Outside each track of a small carrier, a plate ties the outer shaft ends to a frame of 20 mm tubes, which runs from 360 mm above ground down to 120 mm and is 1,500 mm long; at its lower corners the tubes' centre lines slope at 25° from 170 to 130 mm. From the drive end (y) and the ground (z) it takes five M10 axle ends at y 140 and every 295 mm after, z 97.5; a 58 mm bearing spigot at y 65, z 198, with four M6 studs on a 77 mm circle, the first 20° above horizontal towards the rear; and an M12 axle that slides from y 1,396 to 1,456 at z 198. Tools must reach six M6 frame bolts at y 75 and every 270 mm after, z 348.5, and a collar at y 1,476, z 198. One axle may push up with 1,080 N, mud and snow must get out sideways, and 60 are made yearly.

The plate works in its own plane, so thin sheet will do: 2 mm S235, laser-cut flat and welded to the tubes, which keep it from buckling.

The axles lie below the frame. Each gets a lobe of 17 mm radius round a 10.6 mm hole, so only the lobes hang low. At 1,080 N the hole's edge sees 1,080 / (10 x 2) = 54 MPa.

Four windows, 162 mm high with 25 mm corner radii, let mud and snow out and give access to the running gear. Webs of 50 mm stay above the three middle axles, where 1,080 N makes only 11 MPa. The outermost window edges lean at 30°, which leaves solid plate round the drive bearing and the sliding axle.

That axle has a slot 12.5 mm wide and 72 mm long. The frame bolts get 12 mm access holes, and a 10 x 22 mm window admits the collar and its key.

CAD program (build123d, mm):

```python
"""Side plate, drawn flat: x runs from the drive end (the brief's y), y up from the ground (the brief's z), and z through the sheet."""

import math
from build123d import *

deck_l = 1500
deck_z = 360
sheet_t = 2  # thickness of the plate
wing_t = 1.5
tube = 20
tube_r = 2
mid_y = deck_l / 2
wing_z = deck_z - wing_t - tube / 2  # height of the frame bolts
post_l = 180
brace_drop, brace_angle = 40, 25
brace_run = brace_drop / math.tan(math.radians(brace_angle))
knee_mitre, foot_mitre = (90 - brace_angle) / 2, brace_angle / 2
frame_top = deck_z - tube / 2
knee_z = frame_top - post_l
frame_low = knee_z - brace_drop
frame_bolt_ys = [mid_y + 270 * (k - 2.5) for k in range(6)]
access_hole = 12  # the frame bolts go in through the rail's outer wall, and clamp its inner one
window_z = (150, 312)
window_front = 75  # top corner of the first window
window_lean = 30
window_web = 50
window_r = 25
lobe_r = 17  # round each roller axle
lobe_flank = 15
track_pitch = 70
track_links = 48
cord_depth = 2  # from the inner face to the pitch line
belt_t = 10
rib_h = 16
stud_h = 12
drive_y = 65
drive_z = 198
sprocket_teeth = 8
pitch_r = sprocket_teeth * track_pitch / (2 * math.pi)
roller_d = 120
roller_first_y = 140
roller_axles = 5
roller_pitch = 295  # the idler's teeth clear the last axle over the whole tension travel
axle_hole = 10.6  # room for the coat and the welds' pull
roller_sink = 0.5  # into the rubber, under load
roller_z = stud_h + rib_h + belt_t + roller_d / 2 - roller_sink
roller_ys = [roller_first_y + k * roller_pitch for k in range(roller_axles)]
housing_hole = 58.4
housing_pcd = 77
housing_bolts = 4
housing_turn = -brace_angle  # its bolts straddle the brace
idler_thread = 12
idler_slot = 12.5
tension = (-45, 15)
set_collar = (18, 8)  # outside and width; a hex key locks it, for there is no room for a spanner
set_collar_play = 0.2
set_collar_y = deck_l - tube - set_collar_play - set_collar[1] / 2
set_collar_window = (10, 22)  # in the side plate, for the outer collar and its key
stud_play = 0.2


def root(f, low, high):
    """Where the rising function f passes through zero."""
    for _ in range(50):
        mid = (low + high) / 2
        low, high = (low, mid) if f(mid) > 0 else (mid, high)
    return low


def polar(r, angle, centre=(0, 0)):
    return centre[0] + r * math.cos(math.radians(angle)), centre[1] + r * math.sin(math.radians(angle))


def wraps(idler):
    """The track's pitch line in (y, z): centre, radius, first and last angle on each wheel."""
    low_r = roller_d / 2 + cord_depth - roller_sink
    wheels = [((drive_y, drive_z), pitch_r), ((roller_ys[0], roller_z), low_r), ((roller_ys[-1], roller_z), low_r), ((idler, drive_z), pitch_r)]
    leave = [360 + math.degrees(math.atan2(b[1] - a[1], b[0] - a[0]) - math.acos((ra - rb) / math.dist(a, b))) for (a, ra), (b, rb) in zip(wheels, wheels[1:])]
    return [(c, r, start, end) for (c, r), start, end in zip(wheels, [90, *leave], [*leave, 450])]


def runs(idler):
    """Each wrap with its length and the length of the straight after it."""
    w = wraps(idler)
    return [(a, a[1] * math.radians(a[3] - a[2]), math.dist(polar(a[1], a[3], a[0]), polar(b[1], b[2], b[0]))) for a, b in zip(w, w[1:] + w[:1])]


idler_y = root(lambda y: sum(arc + line for _, arc, line in runs(y)) - track_links * track_pitch, roller_ys[-1] + 40, deck_l)


def ring(pcd, count, start=0, centre=(0, 0)):
    return [polar(pcd / 2, start + k * 360 / count, centre) for k in range(count)]


housing_holes = ring(housing_pcd, housing_bolts, 45 + housing_turn, (drive_y, drive_z))


def axle_plate(top, knee, bottom, chamfer_run):
    """The plate before its windows and access holes, in the brief's (y, z): the outline with a lobe for each roller axle, and the holes for all shafts and the bearing's studs."""
    tip = roller_z - lobe_r / math.sin(math.radians(lobe_flank))
    half = (bottom - tip) * math.tan(math.radians(lobe_flank))
    lobes = [p for y in roller_ys for p in ((y - half, bottom), (y, tip), (y + half, bottom))]
    with BuildSketch(mode=Mode.PRIVATE) as plate:
        Polygon((0, top), (0, knee), (chamfer_run, bottom), *lobes, (deck_l - chamfer_run, bottom), (deck_l, knee), (deck_l, top), align=None)
        fillet(plate.vertices().group_by(Axis.Y)[0], lobe_r)
        fillet([v for v in plate.vertices() if v.Y > bottom - 0.1], 2 * sheet_t)
        with Locations(*[(y, roller_z) for y in roller_ys]):
            Circle(axle_hole / 2, mode=Mode.SUBTRACT)
        with Locations((drive_y, drive_z)):
            Circle(housing_hole / 2, mode=Mode.SUBTRACT)
        with Locations(*housing_holes):
            Circle((6 + stud_play) / 2, mode=Mode.SUBTRACT)
        with Locations((idler_y + sum(tension) / 2, drive_z)):
            SlotCenterToCenter(tension[1] - tension[0] - (idler_slot - idler_thread), idler_slot, mode=Mode.SUBTRACT)
    return plate.sketch


knee, corner = (tube / 2 * math.tan(math.radians(mitre)) for mitre in (knee_mitre, foot_mitre))
plate = axle_plate(deck_z - tube_r, knee_z - knee, frame_low - tube / 2, tube / 2 + brace_run - corner)
low, high = window_z
foot = window_front + (high - low) * math.tan(math.radians(window_lean))
starts = [(window_front, foot)] + [(y + window_web / 2,) * 2 for y in roller_ys[1:-1]]
ends = [(y - window_web / 2,) * 2 for y in roller_ys[1:-1]] + [(deck_l - window_front, deck_l - foot)]
with BuildSketch() as windows:
    for (a, b), (c, d) in zip(starts, ends):
        Polygon((a, high), (b, low), (d, low), (c, high), align=None)
    fillet(windows.vertices(), window_r)
with BuildPart() as side:
    with BuildSketch():
        add(plate)
        add(windows.sketch, mode=Mode.SUBTRACT)
        with Locations(*[(y, wing_z) for y in frame_bolt_ys]):
            Circle(access_hole / 2, mode=Mode.SUBTRACT)
        with Locations((set_collar_y, drive_z)):
            RectangleRounded(*set_collar_window, 2, mode=Mode.SUBTRACT)
    extrude(amount=sheet_t)

result = side.part
```
